- Carries the left end of the rear axle under the frame of a small transport cart. 20 a year.
- Datum: the wheel axis, 130 mm above the ground. Nothing may hang lower than 80 mm below it.
- Frame: two 30 mm square cross tubes with 3 mm corner radii, from 160 to 190 mm above the axis. The front one's rear face is 70 mm ahead of the axis, the rear one's front face 95 mm behind it.
- A 20 mm square tie to the opposite hanger meets the inner face 70 mm behind and 62 mm above the axis.
- The axle's bearing housing comes from outside: a spigot of 50 mm diameter and 5.5 mm length, a flange of 86 mm, four clearance holes for M6 on a 68 mm circle at 45°.
- Both housings must share one axis.
- Load: 1,030 N upward at the wheel, 77 mm outboard of the hanger. Damp soil.

The wheel load stands 77 mm outboard, so it bends the hanger sideways with 1,030 N x 77 mm = 79 N·m. I cut it from 6 mm S355 plate by laser and weld it between the two tubes. Its top ends 3 mm under theirs, where their flat sides begin.

A 70 mm square window above the axle saves 0.2 kg. The webs beside it are 95 mm wide together, which gives 570 mm³ and 139 MPa even if the tie carried nothing.

Welding would pull a finished bore out of line. So the laser leaves it 4 mm small, and both hangers are bored to 50 mm together after welding. The outer face gets an 88 mm spot face, 0.5 mm deep, so that the 86 mm flange sits square; this leaves the 5.5 mm that the spigot needs. Four M6 threads in the plate take the housing's screws. The plate reaches 66 mm below the axis, with its lower corners rounded at 45 mm.

CAD program (build123d, mm):

```python
"""Left hanger."""

import math
from build123d import *

PLATE = 6
WHEEL_R = 130
REAR_Y = 1075
LENGTH = 1200
FRAME_Z = 290
TUBE = 30
TUBE_R = 3
FRAME_TOP = FRAME_Z + TUBE
CROSS_Y = (509, 747, 990)
HANGER_DROP = 66
SPOT_FACE = (88, 0.5)
HOUSING_D = 50
HOUSING_PCD = 68
UP = (Align.CENTER, Align.CENTER, Align.MIN)
CUT = Mode.SUBTRACT


def ring(pcd, start=45, count=4):
    return [(pcd / 2 * math.cos(a := math.radians(start + k * 360 / count)), pcd / 2 * math.sin(a)) for k in range(count)]


def rounds(d, z0, z1, spots=((0, 0),), plane=Plane.XY, mode=Mode.ADD):
    with Locations(*[plane.location * Pos(x, y, min(z0, z1)) for x, y in spots]):
        Cylinder(d / 2, abs(z1 - z0), align=UP, mode=mode)


def holes(d, spots=((0, 0),), plane=Plane.XY, z0=-1, z1=20):
    rounds(d, z0, z1, spots, plane, CUT)


HANGER_FRONT = CROSS_Y[2] + TUBE / 2


def hanger_blank():
    """About the rear axle, x to the rear."""
    front, rear, top = HANGER_FRONT - REAR_Y, LENGTH - TUBE - REAR_Y, FRAME_TOP - TUBE_R - WHEEL_R
    with BuildPart() as hanger:
        with BuildSketch() as outline:
            Polygon((front, top), (front, -HANGER_DROP), (HANGER_DROP, -HANGER_DROP), (rear, 40), (rear, top), align=None)
            fillet(outline.vertices().group_by(Axis.Y)[0], 45)
            with Locations((12, 112)):
                RectangleRounded(70, 70, 20, mode=CUT)
        extrude(amount=PLATE)
        holes(HOUSING_D - 4)
    return hanger.part


with BuildPart() as hanger:
    add(hanger_blank())
    holes(SPOT_FACE[0], z0=PLATE - SPOT_FACE[1])
    holes(HOUSING_D)
    holes(6, ring(HOUSING_PCD))

result = hanger.part
```
